To fill a pipette the thumb of either hand lifts this knob 51 mm, then lowers it to empty, or swings it 12° down to free the tip, with up to 30 N applied 16.5 mm in front of the body. It snaps onto a lever's stem, 4.2 mm wide, that reaches from 2.4 mm behind the body's front face to 15 mm before it, and tapers from 5.8 to 5.4 mm in height; 4 mm before the face, a sprung barb stands 0.4 mm below the stem. The stem passes through a slot 7.5 mm wide that ends 11.6 mm below its underside at the bottom of travel and 10.6 above it at the top, with a shutter 3.5 mm behind the face; the knob is wiped with isopropanol, and 20,000 are needed a year.

Pushed up, pushed down and swung, the knob needs a hold on both faces and a firm seat on the stem. It is injection moulded in PC, which is tough; wiping with isopropanol has to be tested.

- The grip is 15.8 mm wide and 13.2 high at its back and tapers to the tip, so it leaves the cavity endways. Shallow hollows of 40 mm radius, above and below, keep the thumb in place.
- A solid grip would be too thick for sound moulding: beside the socket it would be PC up to 5.6 mm thick, where some 4 mm is the most, and it would sink or form voids. So a pocket is cored from the back on each side of the socket, 14 mm deep and 2 mm wide, narrowing to 1 mm at its end; this leaves walls of 1.5 to 2.2 mm beside it, and some 4 mm at most elsewhere.
- A neck 6.9 mm wide runs in the slot with 0.3 mm a side. It leaves 1.1 mm of wall on each side of the socket, which widens by its draft toward the neck's end.
- The socket holds the stem over 17.4 mm. The thumb then loads the stem's end with 30 × 18.9 / 17.4 = 33 N, hardly more than its own push.
- A window in the underside catches the barb. The barb can be pressed in through it, so the knob comes off again. The window lies across the mould's draw, so a slide from below has to form it.

CAD program (FreeCAD, mm):

```python
"""Filling knob."""

from math import cos, radians, sin, tan
import FreeCAD as App
import Part
from FreeCAD import Vector

DRAFT = 0.6
SLOPE = tan(radians(DRAFT))
SNUG = 0.05
HALF = 15.5
FRONT = -15.5
FILL_SLOT_W = 7.5
LOCK_T = 4.2
STEM_Z = (47.6, 53.4)
STEM_END = -30.5
STEM_BARB = -19.5
NECK_Y = -13.1
NECK_Z = 42.5
FILL_KNOB = [(-16.8, 7.9, 44.4, 57.6), (-20.5, 7.75, 44.7, 57.3), (-25, 7.5, 45.2, 56.6), (-29.5, 6.9, 46, 55.2),
             (-33.8, 5.6, 46.9, 53.7), (-36.6, 3.4, 48.2, 52.4), (-37.6, 1, 49.6, 51)]
FILL_SCOOPS = [(-36, 94.2, 80), (-32, 6.2, 80)]  # y, z, diameter of the hollows for the thumb
KNOB_BACK = FILL_KNOB[0][0]


def polar(r, angle):
    return r * cos(radians(angle)), r * sin(radians(angle))


def about(part, y, z):
    """The piece with its own origin at this place of the handle."""
    return part.Solids[0].translated(Vector(0, -y, -z))


def frustum(*ends):
    """A solid between two rectangles: x, x, z, z at y."""
    wires = []
    for x0, x1, z0, z1, y in ends:
        corners = [Vector(x0, y, z0), Vector(x1, y, z0), Vector(x1, y, z1), Vector(x0, y, z1)]
        wires.append(Part.makePolygon(corners + corners[:1]))
    return Part.makeLoft(wires, True, True)


def rib(x0, x1, z0, z1, top, root):
    """A block with these sizes at y = top, which grows by the draft toward y = root."""
    g = abs(root - top) * SLOPE
    return frustum((x0, x1, z0, z1, top), (x0 - g, x1 + g, z0 - g, z1 + g, root))


def cross_bar(y, z, d, x0, x1):
    return Part.makeCylinder(d / 2, x1 - x0, Vector(x0, y, z), Vector(1, 0, 0))


def oval(angle, n):
    """A point of the unit oval: n = 2 is a circle, 4 nearly a square."""
    c, s = polar(1, angle)
    return polar((abs(c)**n + abs(s)**n)**(-1 / n), angle)


def knob(rows, n):
    """A smooth body through ovals: y, half width, underside z, top z."""
    units = [oval(t, n) for t in range(90, 450, 15)]
    wires = []
    for y, half, z0, z1 in rows:
        points = [Vector(half * u, y, (z0 + z1) / 2 + (z1 - z0) / 2 * v) for u, v in units]
        curve = Part.BSplineCurve()
        curve.interpolate(Points=points, PeriodicFlag=True, Parameters=[float(i) for i in range(25)])
        wires.append(Part.Wire([curve.toShape()]))
    return Part.makeLoft(wires, True, False, False, 8)


def filling_socket():
    half, taper = LOCK_T / 2 + SNUG, (NECK_Y - STEM_END) * SLOPE - SNUG
    socket = rib(-half, half, STEM_Z[0] + taper, STEM_Z[1] - taper, STEM_END, -12)
    return socket.fuse(rib(-1.7, 1.7, 49, 51.6, -34, STEM_END))


def filling_window():
    """The stem's barb catches in it, and is pressed in through it to take the knob off."""
    window = rib(-LOCK_T / 2 - 0.1, LOCK_T / 2 + 0.1, -2.2, 0, -0.3, 30)
    place = App.Placement(Vector(0, STEM_BARB + SNUG, STEM_Z[0]), App.Rotation(Vector(1, 0, 0), -90))
    return window.transformed(place.toMatrix())


def filling_pockets():
    """Cored from the back on each side of the socket, so that the grip moulds without sinks or voids."""
    ends = ((3.8, 5.8, 47.6, 54.4, KNOB_BACK + 0.1), (3.95, 4.95, 48.8, 52.2, KNOB_BACK - 14))
    return [frustum(*[(side * x0, side * x1, *rest) for x0, x1, *rest in ends]) for side in (1, -1)]


part = knob(FILL_KNOB, 3.2)
for y, z, d in FILL_SCOOPS:
    part = part.cut(cross_bar(y, z, d, -HALF, HALF))
neck_half = FILL_SLOT_W / 2 - 0.3
part = part.fuse(rib(-neck_half, neck_half, NECK_Z, 56.5, NECK_Y, KNOB_BACK))  # neck, which runs in the long slot
part = part.cut(filling_socket()).cut(filling_window())
for pocket in filling_pockets():
    part = part.cut(pocket)

result = about(part, FRONT, STEM_Z[0])
Part.show(result)
```
